Four pillars hold a hoverbike's seat pan 104 mm above two crossbars of 30 mm square aluminium tube, leaving room for batteries beneath. Each stands over a 9 mm hole in the tube's 3 mm top wall and meets the 4 mm pan at a 10 mm hole for an M8 screw, with a battery tray's wall 19.5 mm inboard of its axis. A belted rider in a 9 g stop pushes each top forward with 1,880 N, and the welded frame gets no heat treatment; eight pillars a year.

The pillar is a cantilever, worst at its welded foot, which stands on an 8 mm plate: 1,880 N × 96 mm = 180 N·m. Solid 28 mm bar sees 84 MPa there. Bar of 25 mm would see 118 MPa, above the 110 MPa or so that welded 6061 keeps. At 28 mm it also clears the battery tray by 5.5 mm. Straight on the tube, it would leave only 1 mm front and back for the weld, where the bending is greatest. The moment there is 1,880 N × 104 mm = 196 N·m, and at 110 MPa the weld would need a throat of 196,000 / (π × 14² × 110) = 2.9 mm, so a 4 mm leg.

The frame's designer is therefore asked for an 8 mm plate of 6061-T6 under each pillar, 40 mm front to back and 60 mm along the tube. Its 9 mm hole lies 17 mm from the inboard end, which clears the tray by 2.5 mm. Round the pillar a 5 mm fillet fits front and back, with a 3.5 mm throat, and sees 180,000 / (π × 14² × 3.5) = 84 MPa. It narrows to 3 mm inboard, where a forward push bends the pillar least. The plate overhangs the tube by 5 mm front and back. A 5 mm fillet under each overhang, along the tube's face, carries 196,000 / 30 = 6,500 N over 60 × 3.5 mm, or 31 MPa. The whole joint, with the tube's walls, still needs a pull test. No pillar is made before the plate is agreed: without it the seat would sit 8 mm low, on a weld too weak for the 9 g stop.

It is turned from 6061-T6 bar. An 8.8 mm pilot, 11 mm long, drops through the plate into the crossbar's hole and places both for welding without a jig. The M8 thread is 22 mm deep in a 26 mm hole, so the bore ends 70 mm above the foot and leaves the loaded section solid. The pilot's end and the top edge have 0.5 mm chamfers.

The part in CadQuery (millimetres):

```python
"""Seat pillar. Lifts the seat over the packs; its pilot stands through a foot plate in a bearer for welding"""

import cadquery as cq

WALL = 3
EDGE = 0.5
SHEET = 2
PACK_H = 78
PAD_T = 10
BUFFER_T = 20
SQUEEZE = 6
PACK_Z = SHEET + PAD_T
RIVET_NUT_D = 9
PILLAR_D = 28
PILLAR_THREAD = 22
FOOT_PLATE_T = 8  # a separate plate on the bearer, wide enough for the pillar's weld
PILLAR_H = PACK_Z + PACK_H + BUFFER_T - SQUEEZE - FOOT_PLATE_T
PILLAR_PILOT_D = RIVET_NUT_D - 0.2

result = (
    cq.Workplane("XY")
    .circle(PILLAR_D / 2)
    .extrude(PILLAR_H)
    .faces("<Z")
    .workplane()
    .circle(PILLAR_PILOT_D / 2)
    .extrude(FOOT_PLATE_T + WALL)
    .faces("<Z or >Z")
    .edges()
    .chamfer(EDGE)
    .faces(">Z")
    .workplane()
    .cboreHole(6.8, 8, PILLAR_THREAD, depth=PILLAR_THREAD + 4)
)
```
